A small motor's rotor must be balanced to grade G1 at 4,500 rpm. It weighs about 0.25 kg. We need a part at each end of it from which weight can be taken, the same part for both ends: 100,000 a year.

Zero is the end face of the rotor's iron core, with 3 mm of axial room outward from it. The shaft there is 15.028 mm, and the part must hold on it by itself. The core is 22.8 mm across, with magnets round it out to 28.8 mm, flush with its end. They are brittle, so nothing may press on them, and no flux may be drawn from their ends. At one end of the rotor the core has two dogs at 9.6 mm radius, each 2.6 mm along the radius, 2.4 wide and 0.6 high, with sides tapered by 8°. The stator's bore is 30 mm.

G1 at 471 rad/s allows an offset of 1 / 471 = 0.0021 mm. On 250 g that is 0.53 g mm, or about 0.25 at each end.

Steel would short the magnets' ends, so the ring is bronze. It is pressed and sintered, which forms its slot and step without cutting; only the bore is reamed, to 15 mm, for the press fit.

The ring is 27 mm across, so weight comes off at a useful radius well inside the stator's bore. It uses the full 3 mm. It bears on the core only inside 22 mm; beyond that the face stands back 0.2 mm from the magnets. A slot right across, 2.5 mm wide and 0.7 deep, clears the dogs at the one end and lies idle at the other.

Balancing drills the outer face at 11 mm radius. A 3 mm hole, 1 mm deep plus its point, removes about 64 mg, or 0.7 g mm. Two such holes are drawn; their place and depth differ from rotor to rotor.

CAD program (OpenSCAD, mm):

```openscad
// Balance ring. The finished rotor is spun, and drilled here on its heavy side until each ring is within 0.25 g mm: grade G1 at 4,500 rpm.

$fn = 96;
eps = 0.01;

LEAD_IN = 0.4;
ROTOR_BORE_D = 15;
ROTOR_CORE_D = 22.8;
DOG_W = 2.4;
DOG_SLOT_DEPTH = 0.7;
DOG_PLAY = 0.1;
DOG_DRAFT = 8;
// a ring at each end; its rim stands clear of the magnets
BALANCE_D = 27;
BALANCE_T = 3;
BALANCE_HUB_D = 22;
BALANCE_RELIEF = 0.2;
// the balancing holes of a usual rotor; each takes 0.7 g mm
TRIM_R = 11;
TRIM_D = 3;
TRIM_DEPTH = 1;
TRIM_ANGLES = [77, 103];

// A blind hole from z = 0 downward, with the drill's point.
module drilled(d, depth) {
    rotate_extrude()
        polygon([[0, eps], [d / 2, eps], [d / 2, -depth], [0, -depth - d / 2 / tan(59)]]);
}

// A slot along x, right across the ring; its sides lean in on the way up.
module dog_slot() {
    bottom = (DOG_W + DOG_PLAY) / 2 + eps * tan(DOG_DRAFT);
    top = (DOG_W + DOG_PLAY) / 2 - DOG_SLOT_DEPTH * tan(DOG_DRAFT);
    rotate([90, 0, 90])
        linear_extrude(2 * ROTOR_CORE_D, center = true)
            polygon([[-bottom, -eps], [bottom, -eps], [top, DOG_SLOT_DEPTH], [-top, DOG_SLOT_DEPTH]]);
}

// The ring before the rotor is balanced; z = 0 lies on a rotor core, and the slot takes the rear core's dogs.
module balance_ring_blank() {
    r = ROTOR_BORE_D / 2;
    hub_r = BALANCE_HUB_D / 2;
    c = LEAD_IN;
    difference() {
        rotate_extrude()
            polygon([
                [r, c], [r + c, 0], [hub_r, 0],
                [hub_r + BALANCE_RELIEF, BALANCE_RELIEF],
                [BALANCE_D / 2, BALANCE_RELIEF], [BALANCE_D / 2, BALANCE_T],
                [r + c, BALANCE_T], [r, BALANCE_T - c]
            ]);
        dog_slot();
    }
}

difference() {
    balance_ring_blank();
    for (a = TRIM_ANGLES)
        translate([TRIM_R * cos(a), TRIM_R * sin(a), BALANCE_T])
            drilled(TRIM_D, TRIM_DEPTH);
}
```
